Ports kept free for later sources and instruments on an ultra-high-vacuum chamber need a closure that can be taken off again, five to a machine and 60 a year. Each port ends in an ISO 3669 CF63 flange 114 mm across, with eight M8 threads 17.5 mm deep on a 92.2 mm circle, a knife edge 77.2 mm in diameter, a groove for helium testing and a 2 mm copper gasket; the bolts are M8 × 30 and come from outside. Air presses with 0.1 MPa against 5e-11 mbar inside, and the joint must stay tight through bakes at 200 °C lasting up to two weeks.

This closure is a solid disc of 304L, turned to 114 mm across and 17.5 mm thick. With no bore and no weld, only the gasket can leak.

The inner face repeats the port's knife edge at 77.2 mm, so the copper is bitten equally from both sides. The edge stands 0.65 mm below the face, in a recess that holds the gasket.

Air hardly loads the disc. The middle is 16.3 mm thick, and 1.24 × 0.1 × 38.6² / 16.3² = 0.7 MPa. The thickness serves the joint: a stiff rim spreads the bolts' force over the 35 mm between one bolt and the next.

The eight holes are 8.4 mm, clear of the M8 bolts, because the threads are in the port. An M8 × 30 bolt passes 17.5 mm of flange and keeps 12.5 mm for the thread. The port already has the helium groove, so this face needs none.

The part in build123d (millimetres):

```python
"""Blank flange CF63."""

from collections import namedtuple
from math import cos, radians, sin, tan
from build123d import *

Conflat = namedtuple("Conflat", "outside thick bolts hole thread circle recess tip gasket_bore tube wall")
CF = {
    16: Conflat(34, 7.5, 6, 4.4, 4, 27, 21.4, 18.3, 16, 19.05, 1),
    25: Conflat(54, 12, 4, 6.7, 6, 41.3, 33, 27.7, 25, 25.4, 1.5),
    40: Conflat(70, 12.7, 6, 6.7, 6, 58.7, 48.3, 41.9, 37, 38.1, 1.5),
    63: Conflat(114, 17.5, 8, 8.4, 8, 92.2, 82.5, 77.2, 63.7, 70, 2),
    100: Conflat(152, 20, 16, 8.4, 8, 130.3, 120.6, 115.3, 101.8, 101.6, 2),
    160: Conflat(203, 22, 20, 8.4, 8, 181, 171.4, 166.1, 152.6, 152.4, 3),
    200: Conflat(254, 24.5, 24, 8.4, 8, 231.8, 222.2, 216.9, 203.4, 203.2, 3),
}
KNIFE_TIP, KNIFE_FLOOR, KNIFE_SLOPE, KNIFE_BACK = 0.65, 1.2, 20, 0.2
KNIFE_ROOT = 0.5  # the radius at the foot of the recess's wall
EDGE = 0.5
CUT = Mode.SUBTRACT


def discs(d, z0, z1, at=((0, 0),), plane=Plane.XY, bore=0, mode=Mode.ADD):
    """Round bosses or tubes at those points of the plane, from z0 to z1 along its normal."""
    with BuildSketch(plane.offset(z0)) as sketch:
        with Locations(*at):
            Circle(d / 2)
            if bore:
                Circle(bore / 2, mode=CUT)
    extrude(sketch.sketch, z1 - z0, dir=plane.z_dir, mode=mode)


def holes(d, z0, z1, at=((0, 0),), plane=Plane.XY):
    discs(d, z0, z1, at, plane, mode=CUT)


def turned(profile, plane=Plane.XY, mode=Mode.ADD):
    """A closed profile of (diameter, z) revolved about the plane's normal; a third number rounds that corner."""
    with BuildSketch(Plane(plane.origin, plane.x_dir, -plane.y_dir)) as sketch:
        Polygon(*[(d / 2, z) for d, z, *_ in profile], align=None)
        for d, z, r in (corner for corner in profile if len(corner) == 3):
            fillet(sketch.vertices().sort_by_distance((d / 2, z, 0))[0], r)
    revolve(sketch.sketch, Axis(plane.origin, plane.z_dir), mode=mode)


def chamfered_disc(d, z0, z1, plane=Plane.XY, bore=0, edge=EDGE):
    turned([(bore, z0), (d - 2 * edge, z0), (d, z0 + edge), (d, z1 - edge), (d - 2 * edge, z1), (bore, z1)], plane)


def circle_of(d, count, start=None):
    """Points on a pitch circle, which straddle the x axis unless a start angle is given."""
    angles = [radians((180 / count if start is None else start) + 360 * k / count) for k in range(count)]
    return [(d / 2 * cos(a), d / 2 * sin(a)) for a in angles]


def knife_outline(size):
    """The recess of a CF face as (diameter, depth), from its floor over the knife's tip to its wall."""
    cf = CF[size]
    return [(cf.tip - 2 * KNIFE_BACK, KNIFE_FLOOR), (cf.tip, KNIFE_TIP), (cf.recess, KNIFE_TIP + (cf.recess - cf.tip) / 2 * tan(radians(KNIFE_SLOPE)), KNIFE_ROOT)]


def cf_face(size, plane=Plane.XY, tapped=0):
    """Knife edge and bolt holes, cut into metal that lies on the plane's +z side; tapped is the depth of the threads."""
    cf = CF[size]
    turned([(0, 0), (0, KNIFE_FLOOR), *knife_outline(size), (cf.recess, 0)], plane, CUT)
    holes(cf.thread if tapped else cf.hole, 0, tapped or cf.thick, circle_of(cf.circle, cf.bolts), plane)


def cf_flange(size, plane=Plane.XY, tapped=0):
    chamfered_disc(CF[size].outside, 0, CF[size].thick, plane)
    cf_face(size, plane, tapped)


size = 63

with BuildPart() as part:
    cf_flange(size)

result = part.part
```
